Goods roll on this part, the turning shell of a conveyor roller. Lengths are measured from its left end.

- Running surface 50 mm in diameter; the flanges of two plastic end plugs stand 750 mm apart.
- The plugs press in by 28 mm. They measure 47.25 to 47.48 mm where they grip: 18 to 26 mm deep at the left, and from about 3 mm inward at the right.
- Beside its flange each plug has a neck of 45 mm, which widens by 1 mm in radius over 3 mm of length.
- The plugs must not creep out under side thrust.
- Bearings support it at 9.5 mm and at 770.5 mm, the second one outside the right end.
- Load 350 N at mid-span, with less than 0.5 mm of sag. Mass at most 1.6 kg.
- Dry indoor air, scuffing by cartons.
- 18,000 a year.

A stock size does nearly all the work here: precision steel tube 50 × 1.5, sawn, faced, chamfered by 0.3 and zinc plated. Its 47 mm bore is left as bought, and the plugs sit at least 0.1 mm tight even if the bore is 0.15 over size.

The span is 761 mm, so 350 N gives 67 Nm. With a section modulus of 2,690 mm³ that makes 25 MPa, and the sag is 0.23 mm. The tube weighs 1.35 kg; a 2 mm wall would weigh 1.78 and miss the limit.

To keep the plugs in, the last 3 mm of each end is rolled inward by 1 mm in radius, to match the necks. This is done after both plugs are home, since a closed rim would not let them pass. It needs no screws, glue or holes in the running surface.

CAD program (FreeCAD, mm):

```python
"""Tube, along z. The origin is at mid-length, so the left end lies at z = -375. With swage = 0 it is the straight blank."""

import FreeCAD as App
import Part
from FreeCAD import Vector

TUBE_D, TUBE_WALL, TUBE_L = 50, 1.5, 750
TUBE_BORE = TUBE_D - 2 * TUBE_WALL
TUBE_CHAMFER, SWAGE_L, SWAGE_IN = 0.3, 3, 1  # both rims are rolled into the spigots' necks
swage = SWAGE_IN

bore = [(TUBE_BORE / 2 - swage, -TUBE_L / 2), (TUBE_BORE / 2, SWAGE_L - TUBE_L / 2)]
bore += [(r, -z) for r, z in bore[::-1]]
corners = [Vector(r + TUBE_WALL, 0, z) for r, z in bore]
corners += [Vector(r, 0, z) for r, z in bore[::-1]]

wall = []
for i, p in enumerate(corners):
    if abs(p.z) == TUBE_L / 2:
        for q in (corners[i - 1], corners[(i + 1) % len(corners)]):
            wall.append(p + (q - p).normalize() * TUBE_CHAMFER)
    else:
        wall.append(p)

profile = Part.Face(Part.makePolygon(wall + wall[:1]))
tube = profile.revolve(Vector(0, 0, 0), Vector(0, 0, 1), 360).removeSplitter()

result = tube
Part.show(result)
```
